A self-driving vehicle has a chassis with two upright lengthwise walls. This is one wall; both are the same. x runs from the drive axle, z from the floor.

- It joins two cross walls at x = -297 and 297, a top plate whose underside is at z = 291, and floor plates (z = 35 to 41) that reach from x = 66 outward at both ends.
- A gear motor 90 mm across passes through it at x = 0. Its axis stands at z = 90 and moves 23 mm up and down.
- Fixed to its outside: a steel stop, 70 wide about x = 0, underside z = 173; and a spring bracket, x = 85 to 155, underside z = 218, pushed up with 405 N.
- A radar is screwed on outside with two M4 at x = -53 and 53, z = 235.
- One wall carries up to 2,550 N between the cross walls.
- Low mass matters. Indoors; 400 a year.

The wall is a flat plate welded to its neighbours along its edges, so I laser-cut it from 6 mm S235.

The motor needs an arch that is open below: 104 mm wide leaves 7 mm each side, and a top at z = 163 leaves 5 mm over the raised motor. Above it 128 mm of plate remain, the weakest section in bending. With the whole load in mid-span, 2,550 x 594 / 4 = 379,000 N mm over 16,400 mm³ gives 23 MPa.

That leaves room to save mass, so four windows with 20 mm corners are cut beside the arch. They keep clear of x = -70 to 90 and, higher up, of everything to x = 170, where stop, bracket and radar need solid plate behind them. The radar's two M4 threads are tapped straight through the 6 mm in a jig, so no nuts are needed behind the wall.

CAD program (FreeCAD, mm):

```python
"""Side wall. An arch clears the gear motor. Drawn lying flat: x runs from the drive axle, y is the height over the floor, z the plate's thickness."""

import FreeCAD as App
import Part
from FreeCAD import Vector

BASE_TOP = 300
BASE_WALL = 3
PLATE = 6
FLOOR_Z = 35
FRAME_TOP = BASE_TOP - BASE_WALL
UNDER_TOP = FRAME_TOP - PLATE
BULKHEAD_X = 297
RADAR, RADAR_Z = (90, 60, 32), 235
WHEEL_D = 180
AXLE_Z = WHEEL_D / 2
GEAR_D = 90
EAR = (16, 3)


def rounded_block(x, y, width, height, radius):
    """A block as thick as the plate, centred on (x, y), with rounded upright edges."""
    block = Part.makeBox(width, height, PLATE, Vector(x - width / 2, y - height / 2, 0))
    upright = [e for e in block.Edges if e.BoundBox.ZLength > PLATE / 2]
    return block.makeFillet(radius, upright)


RADAR_SCREWS = [(sign * (RADAR[0] + EAR[0]) / 2, 0) for sign in (-1, 1)]


def side_wall_holes():
    return [Part.makeCylinder(4 / 2, PLATE, Vector(x, RADAR_Z, 0)) for x, _ in RADAR_SCREWS]


arch, top = GEAR_D / 2 + 7, AXLE_Z + GEAR_D / 2 + 28
wall = Part.makeBox(2 * BULKHEAD_X, UNDER_TOP - FLOOR_Z, PLATE, Vector(-BULKHEAD_X, FLOOR_Z, 0))
openings = [
    rounded_block(0, FLOOR_Z, 2 * arch, 2 * (top - FLOOR_Z), 45),  # the arch; its lower half lies below the wall
    rounded_block(-165, 205, 190, 110, 20),
    rounded_block(215, 220, 90, 80, 20),
    rounded_block(-175, 100, 170, 50, 20),
    rounded_block(175, 115, 170, 80, 20),
]

result = wall.cut(openings + side_wall_holes())
Part.show(result)
```
